- One link of a finger linkage in a hand exoskeleton. It joins three forks and keeps them parallel.
- Three parallel pivots in one line, at 0, 38 and 61 mm from the finger end.
- Each pivot is a 2 mm pin through a fork with an 8.2 mm gap. Raised seats, 0.2 mm high on each cheek, touch only the inner rings of the two 2 x 5 x 2.3 ball bearings that this link carries per pivot.
- Load at the finger end: up to 11.5 N square to the line, either way, with about 13 N along it. The other two pivots react.
- Turns through 60 degrees in all against the forks, in strokes of 30 degrees four times a second.
- Another link, 3.5 mm to either side of its own line, runs parallel and comes as near as 10.4 mm between lines.
- Webs inside the two forks away from the finger, and a screw head under the pivot at the finger end, come as near as 4 mm to this link's line.
- Indoors, dry; low mass matters. 40 a year.

Unlike a plain tie, this link bends: 11.5 N on a 38 mm lever puts 0.44 N m on the middle pivot, just where the bearing bore weakens it. The bar is therefore solid between its pivots, 7 mm deep and 7.5 mm wide. Through the bore that leaves a section modulus of about 43 mm³, so bending gives 10 MPa, which PA12 carries with a good margin. A depth of 7 mm also leaves 3.4 mm to the parallel link at its nearest, but only about 0.5 mm to the forks' webs and the screw head, so the bar can't be made deeper.

Sintered PA12 keeps the moving mass low and needs no tool. As printed it is not accurate enough for bearings, so the seats are reamed in a jig to 4.95 mm, a light press for the 5 mm rings.

Each pivot has a seat from either side, with a 2.9 mm shoulder between them that sets the bearings flush with the faces. At 7.5 mm wide, the bar runs in the fork with 0.3 mm of end play between the raised seats.

The part in FreeCAD (millimetres):

```python
"""Lower bar."""

import FreeCAD as App
import Part
from FreeCAD import Vector

OA = 38
AB = 23
EYE_R = 3.5
BAR_W = 7.5
LEAD_IN = 0.3
BEARING_D = 5
BEARING_W = 2.3
SHOULDER_D = 4.2
SEAT_D = BEARING_D - 0.05  # a press in nylon
TO_X = App.Rotation(Vector(0, 1, 0), 90)


def turned(profile):
    """A body of revolution about z from its half section (r, z)."""
    points = [Vector(r, 0, z) for r, z in profile]
    face = Part.Face(Part.makePolygon(points + points[:1]))
    return face.revolve(Vector(0, 0, 0), Vector(0, 0, 1), 360)


def bearing_seats():
    """Two seats along x through a bar, with a shoulder between them."""
    half, r = BAR_W / 2, SEAT_D / 2
    side = [(SHOULDER_D / 2, half - BEARING_W), (r, half - BEARING_W), (r, half - LEAD_IN), (r + LEAD_IN, half), (0, half)]
    body = turned(side + [(u, -v) for u, v in reversed(side)])
    return body.transformed(App.Placement(Vector(0, 0, 0), TO_X).toMatrix())


length = OA + AB
seats = (0, OA, OA + AB)

x = -BAR_W / 2
outline = Part.Wire([
    Part.LineSegment(Vector(x, EYE_R, 0), Vector(x, EYE_R, length)).toShape(),
    Part.Arc(Vector(x, EYE_R, length), Vector(x, 0, length + EYE_R), Vector(x, -EYE_R, length)).toShape(),
    Part.LineSegment(Vector(x, -EYE_R, length), Vector(x, -EYE_R, 0)).toShape(),
    Part.Arc(Vector(x, -EYE_R, 0), Vector(x, 0, -EYE_R), Vector(x, EYE_R, 0)).toShape(),
])
bar = Part.Face(outline).extrude(Vector(BAR_W, 0, 0))
for z in seats:
    bar = bar.cut(bearing_seats().translated(Vector(0, 0, z)))

result = bar
Part.show(result)
```
